Five of these contacts stand side by side in the position sensor's connector on a servo motor. Each takes one line (5 V, 0 V, data or shield), at no more than 0.15 A. Datum: the floor of the plug's socket, measured along the contact.

- Plug side: the cable's plug grips a round contact of 0.6 mm, at least 3 mm long.
- Plastic is moulded round the contact from the floor to 4.2 mm below it, and must hold it against the plug's push and pull.
- Inner side: a stranded lead of 0.08 mm², about 0.4 mm thick when bare, is soldered on by hand. The joint needs at least 2.5 mm clear of the plastic, so that the iron doesn't melt it.
- The next contact is 2 mm away, and solder must not bridge to it.
- The signals are weak, so the plug's contact must stay clean for years at up to 90 °C.
- 500,000 a year.

Plug and lead want different ends: a thin pin in front, and behind it something that holds a loose strand while it is soldered. A solder cup does the second. Both come from one piece of brass wire in two blows. The first draws the pin out, and the second sinks the cup and raises the collar. Gold over nickel keeps the weak signals' contact clean.

The front is 0.6 mm thick and 3.5 mm long, with a tapered tip. The rear is 1.1 mm thick. Its cup has a 0.6 mm bore, 1.5 mm deep, which takes the 0.4 mm strand with room for solder.

The tail ends 7.2 mm below the floor, so 3 mm stand clear of the plastic for the iron. Neighbouring cups are 0.9 mm apart.

A collar of 1.4 mm diameter, 0.4 mm thick, lies inside the plastic and stops the pin from moving either way.

The part in FreeCAD (millimetres):

```python
"""Signal pin."""

import FreeCAD as App
import Part
from FreeCAD import Vector

BASE_H = 3.2
PIN_TIP = 3.5
SIGNAL_D, SIGNAL_TAIL, CUP_D, CUP_DEPTH = 0.6, 7.2, 1.1, 1.5  # the solder cup stands 3 clear of the moulding
PIN_COLLAR, PIN_COLLAR_T = 0.15, 0.4  # it keys a pin in the moulding


def section(*points):
    """Half a section, (radius, z), to be revolved about z."""
    corners = [Vector(r, 0, z) for r, z in points]
    return Part.Face(Part.makePolygon(corners + corners[:1]))


def pin_section(d, stem, tail):
    """(radius, z) from the points of its tail, past the collar, to the tip; z = 0 is the shroud's floor."""
    r, edge, collar = d / 2, d / 5, stem / 2 + PIN_COLLAR
    under, over = (-BASE_H - PIN_COLLAR_T) / 2, (PIN_COLLAR_T - BASE_H) / 2
    return [*tail, (stem / 2, under), (collar, under), (collar, over), (r, over), (r, PIN_TIP - 2 * edge), (r - edge, PIN_TIP), (0, PIN_TIP)]


def signal_pin_section():
    """Its tail is a solder cup."""
    floor = CUP_DEPTH - SIGNAL_TAIL
    return pin_section(SIGNAL_D, CUP_D, [(0, floor), (SIGNAL_D / 2, floor), (SIGNAL_D / 2, -SIGNAL_TAIL), (CUP_D / 2, -SIGNAL_TAIL)])


def make_signal_pin():
    return section(*signal_pin_section()).revolve(Vector(0, 0, 0), Vector(0, 0, 1), 360)


result = make_signal_pin()
Part.show(result)
```
